Two fingers of a small robot gripper end in gears, and each gear rolls between a moving rack in the middle and a fixed one at its outer side. This part is the gripper's body. Measure x from its centre line and y up from its lower face.

- Finger gears: 20 teeth, module 1, 25°, centred at x = ±16, y = 11.5, and 17.6 mm thick. The fingers leave downward and swing outward.
- Moving rack: 17.6 thick, pitch lines at x = ±6, body from y = 5.4 to 16.8, with a groove 3.3 wide and 1.4 deep up the middle of its back. It travels 2.1 down and 9.7 up and needs guiding and a stop at each end.
- Motor on top, at y = 30: pilot 7, two M2 threads at x = ±9.5, an M3 screw shaft pointing down. It can push with 40 N and reaches 60 °C.
- The gripper's neck has two screw holes at x = ±15.3 on the same face.
- A 2 mm cover closes one side; it has a ledge that can support something.
- 50 a year.

The fixed racks are part of the block: five teeth each side, on pitch lines at x = ±26, one gear radius beyond the centres. The cavity is 18 mm deep, which leaves the fingers 0.4 mm of play.

The stops follow from the rack's travel. The roof starts at y = 26.5 and is 3.5 mm thick; it also carries the motor and the neck. At the bottom a bar 14 wide and 3.3 thick stops the rack and leaves the sides open for the fingers. Fixed only at the back, it would see 40 × 9 / 25.4 = 14 MPa at a stall. A rebate under its free end therefore takes the cover's ledge, and both ends then share the load.

A rib 3 mm wide on the back wall guides the rack.

The block is printed in PETG because of the motor. It lies on its back, so the rack teeth stand upright and come out clean. Four cover screws form their own threads in the side walls.

CAD program (FreeCAD, mm):

```python
"""Gripper block. Holds the two fixed racks and guides the driven one."""

import math
import FreeCAD as App
import Part
from FreeCAD import Vector

SCREW_2_HOLE = 2.4  # 2-56 x 3/8 in socket cap
BUTTON_2_LENGTH = 6.35  # 2-56 x 1/4 in button head
PILOT_2 = 1.85  # a 2-56 screw forms its own thread in this
FIT = 0.2  # between printed pieces that push together
GRIP_MOTOR_PILOT, GRIP_MOTOR_SCREWS = 7, (9.5, -9.5)
PRESSURE_ANGLE, ADDENDUM, DEDENDUM, BACKLASH = 25, 0.9, 1.2, 0.16
NECK_SCREWS = 15.3
BLOCK_W, BLOCK_H, BLOCK_T = 66, 30, 22
BLOCK_SHOULDER, BLOCK_TOP = 18, 49.4  # its chamfers start at this height and leave this width
BLOCK_WALL, BLOCK_ROOF, BLOCK_FLOOR, BLOCK_FLOOR_W = 2, 3.5, 3.3, 14  # roof and floor stop the rack at the motor's stall
COVER_LEDGE = 1.6  # carries the free end of that floor
COVER_SCREWS = tuple((x, y) for x in (30.1, -30.1) for y in (4, 16))
GRIP_MODULE, GRIP_TEETH, GRIP_GEAR = 1, 20, (16, 11.5)  # a finger's gear, and its centre
GRIP_R = GRIP_MODULE * GRIP_TEETH / 2
GUIDE_W = 3
GUIDE_H = 1.4


def prism(corners, low, high):
    points = [Vector(x, y, low) for x, y in corners]
    face = Part.Face(Part.makePolygon(points + points[:1]))
    return face.extrude(Vector(0, 0, high - low))


CAVITY_T, CAVITY_TOP = BLOCK_T - 2 * BLOCK_WALL, BLOCK_H - BLOCK_ROOF


def block_outline():
    w, top = BLOCK_W / 2, BLOCK_TOP / 2
    return [(-w, 0), (w, 0), (w, BLOCK_SHOULDER), (top, BLOCK_H), (-top, BLOCK_H), (-w, BLOCK_SHOULDER)]


def rack_teeth(pitch_x, toward, numbers):
    """Teeth up the line x = pitch_x, and their like on the -x side; a gap lies level with the gears' centres."""
    slope, half = math.tan(math.radians(PRESSURE_ANGLE)), (math.pi * GRIP_MODULE - BACKLASH) / 4
    tip, root = ADDENDUM * GRIP_MODULE, -DEDENDUM * GRIP_MODULE
    corners = [(root, -half + root * slope), (tip, -half + tip * slope), (tip, half - tip * slope), (root, half - root * slope)]
    teeth = []
    for side in (1, -1):
        for k in numbers:
            y = GRIP_GEAR[1] + (k + 0.5) * math.pi * GRIP_MODULE
            tooth = [(side * (pitch_x + toward * u), y + v) for u, v in corners][:: side * toward]
            teeth.append(prism(tooth, -CAVITY_T / 2, CAVITY_T / 2))
    return teeth


def cover_ledge(play=0.0):
    """Comes to lie in a rebate under the block's floor as the cover is slid up."""
    high = COVER_LEDGE + play / 2
    deep = COVER_LEDGE + play
    return Part.makeBox(BLOCK_FLOOR_W, high, deep, Vector(-BLOCK_FLOOR_W / 2, 0, CAVITY_T / 2 - deep))


wall = GRIP_GEAR[0] + GRIP_R + DEDENDUM * GRIP_MODULE
room = [(-wall, 0), (wall, 0), (wall, CAVITY_TOP - 4), (wall - 4, CAVITY_TOP), (4 - wall, CAVITY_TOP), (-wall, CAVITY_TOP - 4)]

block = prism(block_outline(), -BLOCK_T / 2, CAVITY_T / 2)
block = block.cut(prism(room, -CAVITY_T / 2, CAVITY_T / 2))
block = block.multiFuse(rack_teeth(GRIP_GEAR[0] + GRIP_R, -1, range(-2, 3))).removeSplitter()

floor = Part.makeBox(BLOCK_FLOOR_W, BLOCK_FLOOR, CAVITY_T, Vector(-BLOCK_FLOOR_W / 2, 0, -CAVITY_T / 2))
block = block.fuse(floor.cut(cover_ledge(FIT))).removeSplitter()

guide = Part.makeBox(GUIDE_W, CAVITY_TOP, GUIDE_H, Vector(-GUIDE_W / 2, 0, -CAVITY_T / 2))
block = block.fuse(guide).removeSplitter()

into_roof = Vector(0, -1, 0)
holes = [Part.makeCylinder((GRIP_MOTOR_PILOT + FIT) / 2, BLOCK_ROOF, Vector(0, BLOCK_H, 0), into_roof)]
for x in (*GRIP_MOTOR_SCREWS, NECK_SCREWS, -NECK_SCREWS):
    holes.append(Part.makeCylinder(SCREW_2_HOLE / 2, BLOCK_ROOF, Vector(x, BLOCK_H, 0), into_roof))

low = BLOCK_T / 2 - BUTTON_2_LENGTH - 1
for x, y in COVER_SCREWS:
    holes.append(Part.makeCylinder(PILOT_2 / 2, CAVITY_T / 2 - low, Vector(x, y, low)))

for hole in holes:
    block = block.cut(hole)

result = block.removeSplitter()
Part.show(result)
```
